A round cover turns with the robot's column and shields the base below. Please design the removable segment that opens it over the A1 stop, so a fitter can lift the stop's housing out from above.

Measure from the turning axis and the cover's top face. The cover is a dish of 3 mm aluminium, 500 across, with a 6 mm outside corner radius and a skirt 42 deep. It is cut off straight at 177.75 from the axis. A steel strap 5 mm thick lies under the seam, out to 193 from the axis, with M5 threads at 185.5 from the axis, one in the middle and one 125 to each side. The housing is 298 wide, starts 196 from the axis, and its top is 46 below the cover's face. The hatch must continue the cover's surface and never touch the housing as it turns. Yearly need: 1,500.

The hatch has to match a spun dish in radius, corner and skirt, so the surest way is to make it from the same dish. I spin 5052-H32 on the cover's mandrel and rout three hatches from each spinning, which also spares a tool.

The straight edge lies 178.25 from the axis and leaves a 0.5 mm seam. There the segment is 350 wide. With the hatch off, only the strap is left beyond the seam. It ends 3 mm short of the housing, which lifts out freely. The 42 mm skirt ends 4 mm above the housing.

Three 5.5 mm holes along the seam take M5 screws into the strap. They all enter from above, so nobody has to reach underneath. The curved skirt stiffens the free side, which needs no screws.

The part in OpenSCAD (millimetres):

```openscad
/*
Turntable hatch. The turning axis is Z, and the cover's top face lies at z = 388.
*/

$fn = 96;
eps = 0.01;

SCREW_CLEARANCE = 5.5;  // M5

COLUMN_FOOT = 388;
COVER_R = 250;
COVER_SHEET = 3;
COVER_SKIRT = 42;
COVER_BEND = 3;
COVER_UNDER = COLUMN_FOOT - COVER_SHEET;
HATCH_SEAM = 178;
HATCH_GAP = 0.5;
HATCH_HOLES = [for (x = [-125, 0, 125]) [x, HATCH_SEAM + 7.5]];


// A disc about Z with its upper edge rounded.
module rounded_disc(r, start, end, bend) {
    rotate_extrude($fn = 360)
        polygon([
            [0, start],
            [r, start],
            for (a = [0 : 5 : 90])
                [r - bend + bend * cos(a), end - bend + bend * sin(a)],
            [0, end]
        ]);
}


module cover_spinning() {
    difference() {
        rounded_disc(COVER_R, COLUMN_FOOT - COVER_SKIRT, COLUMN_FOOT, COVER_BEND + COVER_SHEET);
        rounded_disc(COVER_R - COVER_SHEET, COLUMN_FOOT - COVER_SKIRT - eps, COVER_UNDER, COVER_BEND);
    }
}


module hatch() {
    difference() {
        intersection() {
            cover_spinning();
            translate([-COVER_R - 1, HATCH_SEAM + HATCH_GAP / 2, COLUMN_FOOT - COVER_SKIRT - 1])
                cube([2 * COVER_R + 2, COVER_R, COVER_SKIRT + 2]);
        }
        for (p = HATCH_HOLES)
            translate([p[0], p[1], COVER_UNDER - 1])
                cylinder(d = SCREW_CLEARANCE, h = COVER_SHEET + 2);
    }
}


hatch();
```
